Closing the top of a telescopic lift's middle stage, this part lets a 250 mm column slide through it with 1 mm of air all round. It rests on two pillars, whose tops are the datum, with M6 threads at x ±163, y ±26 mm from the column's axis. A cover tube of 362 mm outside and 358 mm inside ends 7.5 mm above the datum and must be centred but not loaded. At x 0, y 148 a ball screw's end, which reaches 7.5 mm above the datum, needs a floating 28 x 7 mm bearing. Two rubber stops with M5 studs hang at x ±28, y 148 and may push up with 500 N each. A sheet-metal tongue, 2 mm thick, 6.5 mm wide and 6 mm high, needs steadying at x -50.5, y -148. The arm's 260 mm hub can come down to 14 mm above the datum in an overrun. Cleanroom; 20 a year.

Everything here is arranged round one axis, so I turn it from a ring of aluminium 6061-T6 and add the few off-centre features afterwards.

The bore is 252 mm for the 1 mm gap. Below, a spigot of 357.5 mm centres the cover tube with 0.25 mm of play. The 362 mm rim above it starts at 8 mm, half a millimetre clear of the tube's end, so the tube carries nothing and the outside is flush. At 14 mm the cap uses all the height that the hub leaves.

The bearing seat is 9 mm deep from below: 7 for the bearing and 2 above it, of which the screw's end takes 0.5 and the other 1.5 let it float as the screw warms. The seat leaves 5 mm of closed roof over it. Four M6 heads are sunk 6.5 mm, so nothing stands up from the top. The two M5 threads are blind, and a blind 7 mm hole takes the tongue, so no hole for them opens into the room.

CAD program (build123d, mm):

```python
"""Stage cap."""

import math
from build123d import *

def both_sides(points):
    return [(side * x, y) for side in (1, -1) for x, y in points]


LEAD_IN = 0.5
PITCH = {3: 0.5, 4: 0.7, 5: 0.8, 6: 1, 8: 1.25, 10: 1.5, 16: 2}
TAP_DRILL = {3: 2.5, 4: 3.3, 5: 4.2, 6: 5, 8: 6.8, 10: 8.5, 16: 14}
CLEARANCE = {3: 3.4, 4: 4.5, 5: 5.5, 6: 6.6, 8: 9, 10: 11}
COUNTERBORE = {3: 6, 4: 7.5, 5: 9.5, 6: 10.5, 8: 14, 10: 17}
SINK = {3: 3.5, 4: 4.5, 5: 5.5, 6: 6.5, 8: 8.5, 10: 10.5}
DRILL_POINT = 140
SHEET = 2
BASE_T = 20
FLOOR_Z = 26
FLOOR_T = 16
STAGE_Z = FLOOR_Z + FLOOR_T
CAP_SPIGOT = 8
CAP_T = 14
STAGE_TUBE_D, TUBE_PLAY, COLUMN_D = 362, 0.5, 250  # tube and cap are flush, so no ledge comes down on what the stage sinks into
STAGE_CAP = (0, [(STAGE_TUBE_D - 2 * SHEET - TUBE_PLAY, CAP_SPIGOT), (STAGE_TUBE_D, CAP_T)], [(COLUMN_D + 2, CAP_T)], 1.5)
CAP_SCREWS = [(163, y) for y in (-26, 26)]
DRIVE_Y = 148
LIFT_SCREW_AT = (0, DRIVE_Y)
CUSHIONS = both_sides([(28, DRIVE_Y)])
TOP_JOURNAL = 15
TOP_BEARING = (TOP_JOURNAL, 28, 7)  # 6902
LOOP_R = 38
OUTER_LOOP, INNER_LOOP = (-180, -145.5), (0, -148)  # middles of the lift's two cable loops; the outer one bends along y, the inner along x
CLAMP_T = 23
TROUGH_TONGUE, TONGUE_HOLE = (6.5, 6), 7  # the tongue is the top of a cable trough, and stands in a blind hole
INNER_GUIDE_Z = 54


def outline(points, radius=0):
    """A polygon with rounded corners; a third number gives a corner its own radius."""
    with BuildSketch() as plan:
        Polygon(*[p[:2] for p in points], align=None)
        for p in points:
            if r := p[2] if len(p) > 2 else radius:
                fillet(plan.vertices().sort_by_distance((*p[:2], 0))[0], r)
    return plan.sketch


def half_section(start, outside, inside, top_edge=LEAD_IN, bottom_edge=LEAD_IN):
    """The (radius, z) corners of a turned piece, anticlockwise, with a lead-in on each outside corner."""
    steps = lambda rows: [(d / 2, z) for (d, end), begin in zip(rows, [start] + [r[1] for r in rows]) for z in (begin, end)]
    corners = steps(outside) + steps(inside or [(0, outside[-1][1])])[::-1]
    points = []
    for k, (before, p, after) in enumerate(zip(corners[-1:] + corners, corners, corners[1:] + corners[:1])):
        convex = (p[0] - before[0]) * (after[1] - p[1]) > (p[1] - before[1]) * (after[0] - p[0])
        size = {0: bottom_edge, 2 * len(outside) - 1: top_edge}.get(k, LEAD_IN)
        if convex and p[0] and min(math.dist(p, before), math.dist(p, after)) > size + 0.4:
            points += [tuple(a + (b - a) * size / math.dist(p, q) for a, b in zip(p, q)) for q in (before, after)]
        else:
            points.append(p)
    return points


def spin(points, mode=Mode.ADD):
    revolve(Plane.XZ * outline(points), Axis.Z, mode=mode)


def turn(profile):
    spin(half_section(*profile))


def seat(diameter, face, depth, at=(0, 0)):
    """A bore with a lead-in, from the height face; a negative depth goes upward."""
    r = diameter / 2
    sink((above if depth > 0 else below)(face, [at]), (r + LEAD_IN, 0), (r, LEAD_IN), (r, abs(depth)), (0, abs(depth)))


def above(z, points=((0, 0),)):
    return [Pos(x, y, z) for x, y in points]


def below(z, points=((0, 0),)):
    return [Pos(x, y, z) * Rot(180, 0, 0) for x, y in points]


def sink(spots, *section):
    """A round hole through (radius, depth) corners at each spot."""
    corners = [(0, 0, 0)] + [(r, 0, -depth) for r, depth in section]
    tool = Solid.revolve(Face(Wire.make_polygon(corners)), 360, Axis.Z)
    with Locations(*spots):
        add(tool, mode=Mode.SUBTRACT)


def point(diameter, depth):
    return (diameter / 2, depth), (0, depth + diameter / 2 / math.tan(math.radians(DRILL_POINT / 2)))


def tap(spots, size, depth):
    """A blind thread, drilled two pitches deeper."""
    sink(spots, (size / 2, 0), (size / 2, depth), (TAP_DRILL[size] / 2, depth), *point(TAP_DRILL[size], depth + 2 * PITCH[size]))


def counterbore(spots, size, depth, deep=None):
    wide, narrow, deep = COUNTERBORE[size] / 2, CLEARANCE[size] / 2, deep or SINK[size]
    sink(spots, (wide, 0), (wide, deep), (narrow, deep), (narrow, depth), (0, depth))


OUTER_ENDS = [(OUTER_LOOP[0], OUTER_LOOP[1] + y) for y in (-LOOP_R, LOOP_R)]
INNER_ENDS = [(INNER_LOOP[0] + x, INNER_LOOP[1]) for x in (-LOOP_R, LOOP_R)]
TROUGH_STANDS = [Pos(*at, z) * Rot(0, 0, turned) for at, z, turned in zip(OUTER_ENDS + INNER_ENDS, (BASE_T, STAGE_Z, STAGE_Z, INNER_GUIDE_Z), (180, 0, 90, -90))]
TROUGH_BACK = CLAMP_T / 2 + SHEET
TONGUES = [tuple((stand * Pos(0, TROUGH_BACK - SHEET / 2)).position)[:2] for stand in TROUGH_STANDS[::2]]


def tongue_hole(at):
    sink(below(0, [at]), (TONGUE_HOLE / 2, 0), *point(TONGUE_HOLE, TROUGH_TONGUE[1] + 1))


with BuildPart() as part:
    turn(STAGE_CAP)
    counterbore(above(CAP_T, both_sides(CAP_SCREWS)), 6, CAP_T)
    seat(TOP_BEARING[1], 0, -TOP_BEARING[2] - 2, LIFT_SCREW_AT)  # the outer ring floats in it
    tap(below(0, CUSHIONS), 5, 9)
    tongue_hole(TONGUES[1])

result = part.part
```
